- Covers half of a robot's wrist, above or below; the two halves meet at z 0.
- Datum: the wrist's tilt axis along y; x toward the tool, z up, in mm.
- Inside: a motor along x, 38 square, ending at x -33 with a 32 mm round cap; in front of it a reducer body, 54 across.
- Wrist casting: side plates out to y ±33, with edges as cast, shaped as a disc of radius 32 that runs forward into a 48 high front. Top face at z 24, with M3 threads at x 43, y ±26. A cast disc of radius 36, cut to 59 wide, starts at x 47.
- A nose ring, 76 across, starts at x 50.
- The wrist tilts between fork faces at y ±34.5; nothing else comes within 64 of the axis.
- Touched by people; dust and mist. 300 a year.

The hood carries no load and has to wrap closely round a motor, a casting and a reducer. A shell sintered in PA12, with 2 mm walls, follows all three. It is smoothed and painted.

Its outside is a drum of 43 mm radius about the tilt axis, running forward to x 49.6, just short of the nose ring. The motor's rear edge lies √(33² + 16²) = 37 mm from the axis, so the inside clears it by 4 mm. At 66 mm wide it has 1.5 mm to each fork face, and its edges are rounded to 5 mm.

The sides are cut away round the casting's plates with 1.1 mm to spare, because those edges aren't machined. The front is relieved for the cast disc and the reducer, which thins the wall to 1.4 mm at the top of its front edge.

Two bosses reach down to the top face, with the screw heads sunk. Open seams remain: 1.1 mm to the casting and between the halves, and 0.4 mm to the nose ring. They would let in dust and mist, so the hood is screwed down in a bed of silicone that fills them. The shape is symmetrical across y, so one design turned over serves above and below.

The part in FreeCAD (millimetres):

```python
"""Wrist hood."""

import math
import FreeCAD as App
import Part
from FreeCAD import Vector

X, Y, Z = Vector(1, 0, 0), Vector(0, 1, 0), Vector(0, 0, 1)
SEAM, CAST_SEAM = 0.4, 1.1  # between a cover and what it lies beside: a made face, or one that stays as cast
CLEAR = {2: 2.4, 3: 3.4, 4: 4.5, 5: 5.5, 6: 6.6, 8: 9}
COUNTERBORE = {3: 6, 4: 8, 5: 10, 6: 11}


def side(y):
    """The side view at y: a sketch's x and y are the link's x and z."""
    return App.Placement(Vector(0, y, 0), App.Rotation(X, 90))


def both(spots):
    """Each spot and its mirror image."""
    return [(a, b * s) for a, b in spots for s in (1, -1)]


def block(xs, ys, zs):
    (x0, x1), (y0, y1), (z0, z1) = sorted(xs), sorted(ys), sorted(zs)
    return Part.makeBox(x1 - x0, y1 - y0, z1 - z0, Vector(x0, y0, z0))


def outline(circles, inset=0.0):
    """The face inside a band laid anticlockwise round circles (x, y, r); a negative radius is a hollow."""
    round_ = [(Vector(x, y, 0), r - inset) for x, y, r in circles]
    pairs = list(zip(round_, round_[1:] + round_[:1]))
    turns = [math.atan2((b - a).y, (b - a).x) - math.acos((ra - rb) / (b - a).Length) for (a, ra), (b, rb) in pairs]

    def on(centre, r, turn):
        return centre + Vector(math.cos(turn), math.sin(turn), 0) * r

    edges = []
    for ((a, ra), (b, rb)), turn, then in zip(pairs, turns, turns[1:] + turns[:1]):
        # a hollow is followed clockwise
        sweep = (then - turn) % (2 * math.pi) if rb > 0 else -((turn - then) % (2 * math.pi))
        edges.append(Part.LineSegment(on(a, ra, turn), on(b, rb, turn)).toShape())
        edges.append(Part.Arc(on(b, rb, turn), on(b, rb, turn + sweep / 2), on(b, rb, then)).toShape())
    return Part.Face(Part.Wire(edges))


def drawn(plane, circles, length, inset=0.0):
    face = outline(circles, inset)
    face.Placement = plane
    return face.extrude(plane.Rotation.multVec(Z) * length)


def prism(circles, y0, y1, inset=0.0):
    return drawn(side(y0), circles, y0 - y1, inset)


REDUCER_BODY = (54, -16, 11)  # reducer 6
FLATTED = [(21.9, -17.6, 8), (21.9, 17.6, 8), (0, 0, 36), (-21.9, 17.6, 8), (-21.9, -17.6, 8), (0, 0, 36)]  # the flange of reducer 6 has two flats
WRIST_FACE = 57  # the face on which the reducer seats
MOTOR_FACE = WRIST_FACE + REDUCER_BODY[1]
COVER_FLOOR = 3


def cover(outside, room, spots, d, grip):
    """A shell with a boss and a sunk hole over each thread."""
    bosses = [Part.makeCylinder((COUNTERBORE[d] + 4) / 2, 50, spot) for spot in spots]
    shell = outside.cut(room.cut(bosses)).removeSplitter()
    holes = []
    for spot in spots:
        hole = Part.makeCylinder(CLEAR[d] / 2, 50, spot)
        sink = Part.makeCylinder((COUNTERBORE[d] + 0.4) / 2, 50 - grip, spot + Z * grip)
        holes.append(hole.fuse(sink))
    return shell.cut(holes).removeSplitter()


WRIST_HALF = 33
DRUM_R = 43
NOSE_X = 50
HOOD_EDGE = 5
HOOD = [(0, 0, DRUM_R), (70, -30, 6), (70, 30, 6)]
WRIST_PLATE = [(0, 0, 32), (31, -36, -12), (52, -20, 4), (52, 20, 4), (31, 36, -12)]  # the white side between the hoods
WRIST_TOP = 24
DISC_BACK = 3
DISC_ROOM = 0.7  # round the reducer's flange, so that nose and hoods clear the cast disc under it
HOOD_THREADS = [Vector(x, y, WRIST_TOP) for x, y in both([(43, 26)])]
NOSE_AT = App.Placement(Vector(NOSE_X, 0, 0), App.Rotation(Vector(0, -1, 0), Vector(0, 0, -1), X, "ZXY"))


def hood_body(wall):
    part = prism(HOOD, wall - WRIST_HALF, WRIST_HALF - wall, wall)
    part = part.makeFillet(HOOD_EDGE - wall, [e for e in part.Edges if abs(e.CenterOfMass.y) > 1])
    return part.common(block((-50, NOSE_X - SEAM - wall), (-40, 40), (CAST_SEAM / 2 - wall, 50)))


def make_wrist_hood():
    hood = cover(hood_body(0), hood_body(2), HOOD_THREADS, 3, COVER_FLOOR)
    plate = prism(WRIST_PLATE, -40, 40, -CAST_SEAM).cut(block((30, 60), (-30, 30), (WRIST_TOP, 50)))
    disc = drawn(NOSE_AT, FLATTED, -DISC_BACK - DISC_ROOM, -DISC_ROOM)
    hood = hood.cut([plate, disc]).removeSplitter()
    body = Part.makeCylinder((REDUCER_BODY[0] + 1) / 2, 20, X * (MOTOR_FACE - 4), X)
    return hood.cut(body).removeSplitter()


result = make_wrist_hood()
Part.show(result)
```
